- A movable wall in a glider's cargo box. It keeps a part load against the front, so that the glider stays in balance.
- Box: 73 mm wide inside, with side plates 3 mm thick.
- Slots in both side plates: 2.2 mm wide and 18.2 mm high, right through, in two rows 48 mm apart. The row centres are 27 and 75 mm above the box's level floor.
- Nine places stand over the level floor, with at least 102.7 mm of height.
- In the tenth place, at the rear, the floor has risen by about 9 mm and the lid is about 3.5 mm lower than its lowest point over the other nine.
- Fitted by hand from above into a finished box, and taken out for a full load.
- Holds back 1 kg at 1 g: 10 N.
- One per glider, 100 a year.

The wall must pass between fixed sides and then lock into them, so it has to be springy. Card of 1.5 mm, laser-cut, can be bowed between the fingers. With its tabs it is 78.4 mm wide, and a bow of about 13 mm lets it into the 73 mm box. Released, its four tabs, 2.8 × 18 mm, spring into the slots and end just inside the outer faces.

At 72.8 × 102 mm it shuts nearly the whole section. Under 10 N it bends at 10 × 73 / 8 / (102 × 1.5² / 6) = 2.4 MPa, which is little for card.

A second, shorter wall for the tenth place would be one more loose part to lose. Two scored lines, 9.5 mm from the bottom and 3.5 mm from the top, show where to cut this one instead. That place therefore needs a knife, and the wall no longer fills the others.

The part in CadQuery (millimetres):

```python
"""Divider. The load lies against the canister's front wall, and this shuts the whole section behind it. It is bowed between the fingers,
and its tabs spring into the slots. For the last place it is cut along its two scores; for a full canister it comes out.
Drawn flat, with y up; the origin is the wall's middle, which stands 51.1 mm above the box's level floor"""

import cadquery as cq

SKIN = 1
BOARD = 1.5  # the wall's card
THICK = 3  # the glider's own walls, on each side of the box
FOAM = 3  # side plates of the box
GLUE = 0.1  # play on each side of the wall
SCORE_WIDTH, SCORE_DEPTH = 0.6, 0.25  # of the two lines that guide the knife
KEEL_X = 43
CAN_PLAY = 0.5
DIVIDER_TRIM = (9.5, 3.5)
DIVIDER_HEIGHT = 102  # from the canister's floor to its lid
DIVIDER_TAB, DIVIDER_TAB_PITCH = (2.8, 18), 48
BAY_X = KEEL_X - THICK
CAN_X = BAY_X - CAN_PLAY
DIVIDER_WIDTH = 2 * (CAN_X - FOAM - GLUE)
TRIM_LINES = [(0, way * (DIVIDER_HEIGHT / 2 - trim)) for way, trim in zip((-1, 1), DIVIDER_TRIM)]

tabs = (
    cq.Workplane("XY")
    .rarray(1, DIVIDER_TAB_PITCH, 1, 2)
    .box(DIVIDER_WIDTH + 2 * DIVIDER_TAB[0], DIVIDER_TAB[1], BOARD)
    .edges("|Z")
    .fillet(SKIN)
)

divider = (
    cq.Workplane("XY")
    .box(DIVIDER_WIDTH, DIVIDER_HEIGHT, BOARD)
    .edges("|Z")
    .fillet(BOARD)
    .union(tabs)
    .faces(">Z")
    .workplane(origin=(0, 0, 0))
    .pushPoints(TRIM_LINES)
    .rect(DIVIDER_WIDTH, SCORE_WIDTH)
    .cutBlind(-SCORE_DEPTH)
)

result = divider
```
